A NEMA 11 linear motor hangs from an instrument's wall by this part. Using the motor's front face and axis as datums, the face has four M2.5 threads on a 23 mm square and a 22 mm pilot, 2 high, with a 20 mm lock nut above it that must stay free. The wall is parallel to the axis, 18.4 mm away, and two M3 screws come through it, 20 mm apart and 8.4 mm in front of the motor's face. The worst load is 133 N along the axis, pulling the motor away from this part; in use there is also 30 N acting 30 mm to one side. Air is dry, and 3,000 a year are wanted.

Two faces at right angles make this an L, so it starts as sawn 6061-T6 angle and is milled to size. The plate on the motor has a 22.1 mm bore that centres on the pilot and lets the lock nut through, and four 2.9 mm holes for the M2.5 screws.

Both legs are 3.2 mm thick. With 133 N on the axis, the inner corner is 15.2 mm away and sees 133 × 15.2 / 48.8 mm³ = 41 MPa. Beside the bore only 6.5 mm of width is left, and half the load on the two far screws gives 66.5 × 11.5 / 11.1 mm³ = 69 MPa there. Both are well below the alloy's yield. 

The part is 28.6 mm wide. The flange rises to 13.4 mm, which leaves 5 mm above the centres of the M3 threads. The bore's lower edge is chamfered to start on the pilot.

The part in CadQuery (millimetres):

```python
"""Bracket. Sits on the NEMA 11 face, round its pilot."""

import cadquery as cq

LEAD_IN = 0.3
EDGE = 0.2
HOLE_PITCH = 23  # NEMA 11
BRACKET_W = 28.6
BRACKET_T = 3.2
BRACKET_BACK = -18.4  # the flange's outer face
BRACKET_H = 13.4
BRACKET_R = 0.8
FLANGE_R = 1
BRACKET_BORE = 22.1
BRACKET_HOLE = 2.9
MOUNT_THREAD, MOUNT_PITCH, MOUNT_Z = 3, 20, 8.4
FROM_LEFT = (False, True, False)
LARGEST = cq.selectors.RadiusNthSelector(-1)

length = BRACKET_W / 2 - BRACKET_BACK
flange = (
    cq.Workplane("XY")
    .box(2 * length, BRACKET_W, BRACKET_H, centered=(True, True, False))
    .edges("|X and >Z")
    .fillet(FLANGE_R)
)
above_plate = cq.Workplane("XY", origin=(BRACKET_BACK + BRACKET_T, 0, BRACKET_T)).box(
    length, BRACKET_W, BRACKET_H, centered=FROM_LEFT
)
bracket = (
    cq.Workplane("XY", origin=(BRACKET_BACK, 0, 0))
    .box(length, BRACKET_W, BRACKET_H, centered=FROM_LEFT)
    .edges("|Z")
    .fillet(BRACKET_R)
    .intersect(flange)
    .cut(above_plate)
)

# The plate's upper outer edges are broken
bracket = (
    bracket.edges()
    .filter(lambda e: abs(e.Center().z - BRACKET_T) < 1e-3 and e.Center().x > BRACKET_BACK + BRACKET_T + EDGE)
    .chamfer(EDGE)
)

bracket = bracket.faces("<Z").workplane(origin=(0, 0, 0)).hole(BRACKET_BORE)
bracket = bracket.faces("<Z").edges("%CIRCLE").edges(LARGEST).chamfer(LEAD_IN)
bracket = (
    bracket.faces("<Z")
    .workplane(origin=(0, 0, 0))
    .rarray(HOLE_PITCH, HOLE_PITCH, 2, 2)
    .hole(BRACKET_HOLE)
)

mounts = (
    cq.Workplane("YZ", origin=(BRACKET_BACK, 0, MOUNT_Z))
    .rarray(MOUNT_PITCH, 1, 2, 1)
    .circle(MOUNT_THREAD / 2)
    .extrude(BRACKET_T)
)
bracket = bracket.cut(mounts)
bracket = bracket.faces("<X").edges("%CIRCLE").edges(LARGEST).chamfer(EDGE)

result = bracket
```
